Root link of a gesture hand's finger, forty a year. Datum: the knuckle axis; x across, y toward the back, z to the next joint at z 42.

- Knuckle: a 7.2 mm wide cross block; 1.5 mm pin held in this link. The link bends 90° forward and rests on the block's heel at z 6.8, 2° behind straight. At 90° the palm board's tongue, 3.5 mm wide, reaches into the link from the palm side, at z 6.4 to 8. The block also swings 15° to each side, and the link with it, up to 45° of bend; beyond that the swing narrows, to 3° at 90°, where the board's tongue stands in the link.
- Two drive rods: ball studs with 2 × 2.4 mm shanks, seated at x ±6.3, y −4, z 2.5.
- Inside: a 6 × 21 mm gearmotor with flats 5 mm apart, its face 5 mm below the next joint's pin.
- Next joint: a tongue 11.4 mm wide, radius 4.2, on a 1.5 mm pin, travel −2 to 100°. A crown wheel 9.2 mm across turns in the tongue, 1.55 to 3.8 mm left of the motor's axis. A thrust face 5.7 mm left of the motor's axis sets the gear mesh, within 0.05 mm.
- A 1.5 mm coupler on a 1.2 mm pin at x 1.3, y 2, z 43.8.
- A 3.2 × 6 mm sensor board under the tongue, and leads from the knuckle.

A fingertip push puts about 110 N on the backward stop at the next joint, where the tongue's heel, 4.2 mm wide, lands at y 4.2 to 5.7, z 40. Neighbouring fingers stand 23.5 mm away.

The link is a smooth finger outside and a gearbox housing inside. It is printed in resin, upright, so that the motor's seat drains.

At the root, two round cheeks end at x ±6.3, where the ball studs seat in bosses. A window between them clears block, board and wires, and its floor is the knuckle's stop.

The motor slides in from the far joint to a shoulder at its tail. The first 12 mm of its seat are reamed to 6.03 mm; its flats key it and a set screw holds it. The thrust pad on the left ear is milled in the same set-up as the seat, because printing alone would not hold the mesh within 0.05 mm.

The ears are 2 mm thick and stand 11.8 mm apart, clear of the tongue. A hood with a 1 mm wall covers the joint's back, and the floor under it takes the 110 N. A web inside the fork anchors the coupler's pin. The body is 16.4 mm wide, so 7 mm stays free beside the next finger while the two stand parallel. Near the ends of the spread they touch, unless they move together: 15° carries the next joint 10.9 mm sideways.

CAD program (build123d, mm):

```python
"""First phalanx."""

import math
from bisect import bisect
from itertools import accumulate
from build123d import *

PIN = 1.5
ANCHOR_PIN = 1.2
UNDER = 0.01  # bores and thrust pads are printed with stock and then machined; they are drawn with only this much of it
KNOCK_OUT = 1.2  # hole in the left ear, in line with the anchor pin: with the finger straight, a 0.8 mm punch goes in here to drive the pin out
PLAY = 0.2  # between faces that pass each other
LEAD_IN = 0.3
FIRST_L = 42.0
FIRST_SKIN = [(-6, 7.4, -5.6, 6.6, (2.8, 3.4)), (3, 7.9, -6.3, 7.8, (2.6, 3.4)), (12, 8.2, -6.8, 8.2, (2.5, 3.4)), (25, 8.2, -7.0, 8.0, (2.5, 3.4)), (31, 8.0, -6.9, 7.8, (2.5, 3.4)),
              (34, 7.9, -6.2, 7.7, (2.4, 3.6)), (37.6, 7.8, -3.7, 7.6, (2.4, 4.0)), (41.8, 7.7, -2.0, 7.4, (2.4, 4.0))]
SKIN_MID = 1.0  # the widest line lies just behind the pivots
HOOD_T = 1.0
EAR_EDGE = 0.6
HOOD_FLOOR = 2.0
BLOCK_W = 7.2
CHEEK_OUT, CHEEK_R, WINDOW_TOP = 6.3, 5.4, 6.8
WIRE_NOTCH = 2.4
TONGUE_W = 3.5
STUD_R = 4.7
STUD_ANGLE = 32
SHANK_LEAD = 0.2
STUD_HOLE, STUD_BOSS = 2.05, 4.4  # the studs are bedded in epoxy
EAR_IN, EAR_OUT, EAR_R = 5.9, 7.9, 4.3
LUG_IN = 3.9
LUG_OUT = EAR_IN - PLAY
THROAT_R = 4.6  # room round the pin in both links
WHEEL_BACK = 3.8
CROWN_OUT = 4.6
CROWN_H = 2.25
PAD_D = 5.0
SMALL_D = 6.0
SMALL_L = 21.0
SMALL_FLATS = 5.0
SMALL_FACE = 5.0
SMALL_SEAT = 6.03
SMALL_SEAT_L = 12.0
SMALL_SCREW_AT = 6.0
SENSOR_W, SENSOR_L, SENSOR_T, SENSOR_AT = 3.2, 6.0, 0.8, (-4.9, 0.9, -5.5)  # joint sensor board; its sensor stands 0.5 under the middle of a shaded strip on the tongue's rim, and sees a spot narrower than the strip
WIRE_WAY, WIRE_GROOVE = 1.8, (-2.7, 2.4)  # beside the motor
COUPLER_X = 1.3
COUPLER_T = 1.52
ANCHOR_R = 2.7
ANCHOR_ANGLE = 47
ANCHOR_BOSS = 3.2
SEAT_PLAY = 0.2
SET_SCREW = 2.0
SET_SCREW_L = 4.0
SET_SCREW_PILOT = 0.85 * SET_SCREW


def sin(degrees):
    return math.sin(math.radians(degrees))


def cos(degrees):
    return math.cos(math.radians(degrees))


def polar(r, degrees):
    return r * cos(degrees), r * sin(degrees)


def side(x):
    """Sketch plane with coordinates (y, z); extrudes toward +x."""
    return Plane.YZ.offset(x)


def front(y):
    """Sketch plane with coordinates (x, z); extrudes toward the palm side."""
    return Plane.XZ.offset(-y)


def slab(x0, x1, y0, y1, z0, z1, mode=Mode.ADD):
    with Locations(((x0 + x1) / 2, (y0 + y1) / 2, (z0 + z1) / 2)):
        Box(abs(x1 - x0), abs(y1 - y0), abs(z1 - z0), mode=mode)


def round_x(d, x0, x1, y=0.0, z=0.0, mode=Mode.ADD):
    with Locations(((x0 + x1) / 2, y, z)):
        Cylinder(d / 2, abs(x1 - x0), rotation=(0, 90, 0), mode=mode)


def round_y(d, y0, y1, x=0.0, z=0.0, mode=Mode.ADD):
    with Locations((x, (y0 + y1) / 2, z)):
        Cylinder(d / 2, abs(y1 - y0), rotation=(90, 0, 0), mode=mode)


def round_z(d, z0, z1, x=0.0, y=0.0, mode=Mode.ADD):
    with Locations((x, y, (z0 + z1) / 2)):
        Cylinder(d / 2, abs(z1 - z0), mode=mode)


def bore(d, mouth, along, depth, lead=LEAD_IN):
    """A hole for a drill or reamer of size d, with a lead-in chamfer at its mouth."""
    r = (d - UNDER) / 2
    with Locations(Plane(mouth, z_dir=along).location):
        Cylinder(r, depth, align=UPWARD, mode=CUT)
        Cone(r + lead, r, lead, align=UPWARD, mode=CUT)


def two_flats(d, across, z0, z1):
    """A motor's case along z with its flats toward +y and -y, or the room for it."""
    with BuildPart(mode=Mode.PRIVATE) as case:
        round_z(d, z0, z1)
        slab(-d, d, -across / 2, across / 2, z0, z1, KEEP)
    return case.part


CUT, KEEP, UPWARD = Mode.SUBTRACT, Mode.INTERSECT, (Align.CENTER, Align.CENTER, Align.MIN)
FAR = 150


def section(z, half, y0, y1, n_back, n_palm, mid):
    """A link's outline at height z: two superellipse halves that meet on its widest line."""
    edges = []
    for high, power in ((y1 - mid, n_back), (y0 - mid, n_palm)):
        turns = [k * math.pi / 200 for k in range(201)]
        fine = [Vector(half * math.copysign(abs(math.cos(t)) ** (2 / power), math.cos(t)), mid + high * (math.sin(t) ** (2 / power) if 0 < k < 200 else 0), z) for k, t in enumerate(turns)]
        run = [0, *accumulate((b - a).length for a, b in zip(fine, fine[1:]))]
        spots = [(bisect(run, s := run[-1] * k / 10) - 1, s) for k in range(1, 10)]
        points = [fine[0], *(fine[i] + (fine[i + 1] - fine[i]) * ((s - run[i]) / (run[i + 1] - run[i])) for i, s in spots), fine[-1]]
        ways = [Vector(0, sign * high, 0).normalized() * (run[-1] / 10) for sign in (1, -1)]
        edges.append(Edge.make_spline(points, ways, parameters=list(range(11)), scale=False))
    return Wire(edges)


def even(rows, count):
    """Rows at even steps, on curves that pass through the given ones and never overshoot them."""
    steps = [math.hypot(b[0] - a[0], max(abs(v - u) for u, v in zip(a[1:4], b[1:4]))) for a, b in zip(rows, rows[1:])]
    rates = [[(v - u) / h for u, v in zip(a, b)] for a, b, h in zip(rows, rows[1:], steps)]
    slopes = [rates[0], *([2 * p * q / (p + q) if p * q > 0 else 0 for p, q in zip(a, b)] for a, b in zip(rates, rates[1:])), rates[-1]]
    for i in range(count):
        s, k = i * sum(steps) / (count - 1), 0
        while k < len(steps) - 1 and s > steps[k]:
            s, k = s - steps[k], k + 1
        t, h = s / steps[k], steps[k]
        yield [(1 + 2 * t) * (1 - t) ** 2 * a + t * (1 - t) ** 2 * h * p + t * t * (3 - 2 * t) * b + t * t * (t - 1) * h * q for a, b, p, q in zip(rows[k], rows[k + 1], slopes[k], slopes[k + 1])]


def skin(rows, mid=SKIN_MID, inset=0.0, lift=0.0, count=20):
    """The smooth outer body of a link; inset gives the room inside its wall, lift moves it toward the back."""
    flat = [(z, half - inset, y0 + inset + lift, y1 - inset + lift, *n, mid + lift) for z, half, y0, y1, n in rows]
    return Solid.make_loft([section(*row) for row in even(flat, count)])


def add_ears(r, half_width, z, edge):
    """The round end of a fork, before its throat is cut."""
    with BuildPart(mode=Mode.PRIVATE) as ears:
        round_x(2 * r, -half_width, half_width, z=z)
        fillet(ears.edges().filter_by(GeomType.CIRCLE), edge)
    add(ears.part)


def cut_fork(motor_x=0.0, lean=0.0):
    """Throat, thrust pad, motor seat and sensor pocket of a fork. The motor slides in from the throat to a shoulder at its tail; it is keyed by its flats, and held by a set screw."""
    round_x(2 * THROAT_R, -EAR_IN, EAR_IN, mode=CUT)
    slab(-EAR_IN, EAR_IN, -THROAT_R, THROAT_R, 0, 2 * THROAT_R, CUT)
    cut_wheel_room(motor_x)
    tail, reamed_to, screw_z = -SMALL_FACE - SMALL_L, -SMALL_FACE - SMALL_SEAT_L, -SMALL_FACE - SMALL_SCREW_AT
    with Locations(Pos(motor_x, 0, 0) * Rot(lean, 0, 0)):
        round_z(SMALL_D + SEAT_PLAY, THROAT_R, -SMALL_FACE, mode=CUT)
        bore(SMALL_SEAT, (0, 0, -SMALL_FACE), (0, 0, -1), SMALL_SEAT_L, (SMALL_D + SEAT_PLAY - SMALL_SEAT + UNDER) / 2)
        add(two_flats(SMALL_D + SEAT_PLAY, SMALL_FLATS + SEAT_PLAY, reamed_to, tail), mode=CUT)
        round_z(SMALL_D - 1.8, tail, tail - 2.5, mode=CUT)  # room for its leads
        round_y(SET_SCREW_PILOT - UNDER, 0, SMALL_FLATS / 2 + SET_SCREW_L, z=screw_z, mode=CUT)
        round_y(SET_SCREW + PLAY, SMALL_FLATS / 2 + SET_SCREW_L, 15, z=screw_z, mode=CUT)
    x, y, z = SENSOR_AT
    for left, top in ((x - SENSOR_W / 2 - 0.1, z + 0.8), (-EAR_IN, -2)):  # the board's edge lies in a groove under the ear
        slab(left, motor_x - 1, y - SENSOR_L / 2 - 0.1, y + SENSOR_L / 2 + 0.1, z - SENSOR_T, top, CUT)
    slab(x - 1, motor_x - 2, y - 0.7, y + 2.4, z - SENSOR_T - 2.5, z, CUT)  # room for the sensor's wires
    round_x(PAD_D, -EAR_IN, UNDER - LUG_OUT)


def cut_wheel_room(motor_x):
    back = motor_x - WHEEL_BACK
    round_x(2 * (CROWN_OUT + PLAY), back - PLAY, back + CROWN_H + 0.3, mode=CUT)


def cut_pin_bores(half_width, z=0.0):
    """For the pin of a driven joint, which comes in from the left."""
    bore(PIN, (-half_width, 0, z), (1, 0, 0), 2 * half_width)


ANCHOR = polar(ANCHOR_R, 90 - ANCHOR_ANGLE)  # behind the middle joint, on the first phalanx
STUD = polar(STUD_R, 180 - STUD_ANGLE)

joint = Pos(0, 0, FIRST_L)
with BuildPart() as hood_room:
    add(skin([(30, *FIRST_SKIN[-2][1:]), FIRST_SKIN[-2], (FIRST_L + 1, *FIRST_SKIN[-1][1:])], inset=HOOD_T, count=4))
    with Locations(joint):
        slab(-EAR_IN, EAR_IN, 0, FAR, -HOOD_FLOOR, 2, KEEP)
with BuildPart() as first:
    add(skin(FIRST_SKIN))
    # Root: two round cheeks, relieved on the outside for the rods
    with BuildSketch(side(0)):
        Polygon((-12, -9), (12, -9), (12, 9), (CHEEK_R * cos(30), -CHEEK_R * sin(30)), (0, 0), (-CHEEK_R * cos(30), -CHEEK_R * sin(30)), (-12, 9), align=None)
        Circle(CHEEK_R, mode=CUT)
    extrude(amount=12, both=True, mode=CUT)
    for s in (1, -1):
        with BuildSketch(front(12)):
            Polygon((s * (CHEEK_OUT - 0.8), -7), (s * CHEEK_OUT, -2), (s * CHEEK_OUT, WINDOW_TOP - 1.3), (s * 9, WINDOW_TOP + 3), (s * 9, -7), align=None)
        extrude(amount=24, mode=CUT)
        with BuildSketch(front(-1.6)):
            Polygon((s * CHEEK_OUT, 1), (s * (CHEEK_OUT - 3.7), -6.5), (s * 9, -6.5), (s * 9, 1), align=None)
        extrude(amount=8, mode=CUT)
        round_x(STUD_BOSS, s * BLOCK_W / 2, s * CHEEK_OUT, *STUD)
        bore(STUD_HOLE, (s * CHEEK_OUT, *STUD), (-s, 0, 0), 3, SHANK_LEAD)
    for width, top, r, y in ((BLOCK_W + 2 * PLAY, WINDOW_TOP, 0.8, 12), (TONGUE_W + 1.1, WINDOW_TOP + 1.6, 1, 0), (WIRE_NOTCH, WINDOW_TOP + 1.6, 0.6, 12)):  # for the block, the palm board's tongue and the wires
        with BuildSketch(front(y)):
            with Locations((0, top - 10)):
                RectangleRounded(width, 20, r)
        extrude(amount=y + 12, mode=CUT)
    bore(PIN, (CHEEK_OUT, 0, 0), (-1, 0, 0), 2 * CHEEK_OUT)
    # Fork of the middle joint
    with Locations(joint):
        slab(-12, 12, -12, 0, -EAR_R, 2, CUT)
        add_ears(EAR_R, EAR_OUT, 0, EAR_EDGE)
    add(hood_room.part, mode=CUT)
    with Locations(joint):
        cut_fork()
        round_y(2 * THROAT_R, -12, -2, z=-2.4, mode=CUT)
        round_z(WIRE_WAY, SENSOR_AT[2] - 1, WINDOW_TOP - FIRST_L - 1, *WIRE_GROOVE, CUT)
    add(two_flats(SMALL_D + SEAT_PLAY, SMALL_FLATS + SEAT_PLAY, WINDOW_TOP, FIRST_L - SMALL_FACE - SMALL_L - 1.2), mode=CUT)  # way for the leads
    with BuildSketch(side(COUPLER_X + COUPLER_T / 2 + PLAY).shift_origin((COUPLER_X + COUPLER_T / 2 + PLAY, 0, FIRST_L))):  # web that anchors the coupler
        Polygon(ANCHOR, (1.3, 0.4), (1.3, -SMALL_FACE), (6.4, -SMALL_FACE), (6.4, -0.6), (4.3, -0.2), (ANCHOR[0] + 1.5, ANCHOR[1] + 0.5), align=None)
        with Locations(ANCHOR):
            Circle(ANCHOR_BOSS / 2)
    extrude(amount=LUG_IN - COUPLER_X - COUPLER_T / 2 - 2 * PLAY)
    round_z(SMALL_D + SEAT_PLAY, FIRST_L - SMALL_FACE, FIRST_L + THROAT_R, mode=CUT)  # the motor passes the web
    cut_pin_bores(EAR_OUT, FIRST_L)
    bore(ANCHOR_PIN, (EAR_OUT, ANCHOR[0], FIRST_L + ANCHOR[1]), (-1, 0, 0), EAR_OUT, 0.1)
    round_x(KNOCK_OUT, -EAR_OUT, 0, ANCHOR[0], FIRST_L + ANCHOR[1], CUT)

result = first.part
```
